- Covers the top end of a height gauge's upright steel bar and stops the sliding carriage before it runs off.
- The bar is 33 x 10 mm; its top end is the datum. It has two M3 threads, 8 mm deep, 9 mm either side of the middle.
- A glued scale, 16.8 mm wide, lies flush in the bar's front face and runs right to the top. It must not be pressed or rubbed.
- The carriage wraps round the bar with 0.05 mm of clearance. Its back wall is 2 mm thick. A hand may push it up against the cap with 20 N.
- The bar ends 778 mm above the plate, and the gauge may be 900 mm high.
- Used at 10 to 35 °C with oily hands.
- 2,000 a year are needed.

To stop the carriage, the cap has to stand out past the bar's front or back. Two skirts hang 4.5 mm over the bar's front and back, and the carriage's back wall meets the rear one. The flat there is about 1.5 x 30 mm, so 20 N presses with 20 / 45 = 0.4 MPa, which ABS carries easily.

The channel between the skirts is 10.4 mm wide at its mouth and 10.2 mm at its floor. That leaves at least 0.1 mm beside the bar, so the front skirt covers the scale's face without pressing on it. The screws pull the channel's floor down on the bar's top end. A flat floor would press on the scale's end too, as the two ends are flush and leave it no gap. So the floor has a recess over the scale, 18 mm wide, 0.3 mm deep and reaching 1.5 mm in from the bar's front face; the scale and its glue go 1.05 mm deep, and the floor rests on the steel alone.

The cap is injection moulded. It is widest, 36 x 18 mm, at the level of the bar's end and tapers by 3° above and below. The mould parts there, and since the channel and its recess open downwards it needs no side core.

Two countersunk M3 x 10 screws sit in the 3.5 mm top and reach 6.5 mm into the bar. The outer edges at top and bottom are rounded by 2 mm.

The part in CadQuery (millimetres):

```python
"""Cap."""

import cadquery as cq

BEAM_T = 10
CAP_L, CAP_W, CAP_TOP, CAP_SKIRT = 36, 18, 3.5, 4.5
CAP_SCREWS = [(-9, 0), (9, 0)]
DRAFT = 1
RECESS_W, RECESS_IN, RECESS_H = 18, 1.5, 0.3  # clears the scale's top end

outline = cq.Sketch().rect(CAP_L, CAP_W).vertices().fillet(3)
skirt = cq.Workplane("XY").placeSketch(outline).extrude(-CAP_SKIRT, taper=3)
# the channel's floor, open over the scale
seat = (
    cq.Workplane("XY")
    .rect(3 * CAP_L, 2 * BEAM_T)
    .moveTo(0, -BEAM_T / 2)
    .rect(RECESS_W, 2 * RECESS_IN)
    .extrude(CAP_TOP)
)
channel = (
    cq.Workplane("XY", origin=(0, 0, -CAP_SKIRT))
    .rect(2 * CAP_L, BEAM_T + 0.4)
    .extrude(CAP_SKIRT + RECESS_H, taper=DRAFT)
    .cut(seat)
)

cap = (
    cq.Workplane("XY")
    .placeSketch(outline)
    .extrude(CAP_TOP, taper=3)
    .union(skirt)
    .faces("<Z")
    .edges()
    .fillet(2)
    .faces(">Z")
    .edges()
    .fillet(2)
    .cut(channel)
    .faces(">Z")
    .workplane(origin=(0, 0, CAP_TOP))
    .pushPoints(CAP_SCREWS)
    .cskHole(3.4, 6.72, 90)  # ISO 10642 M3
)

result = cap
```
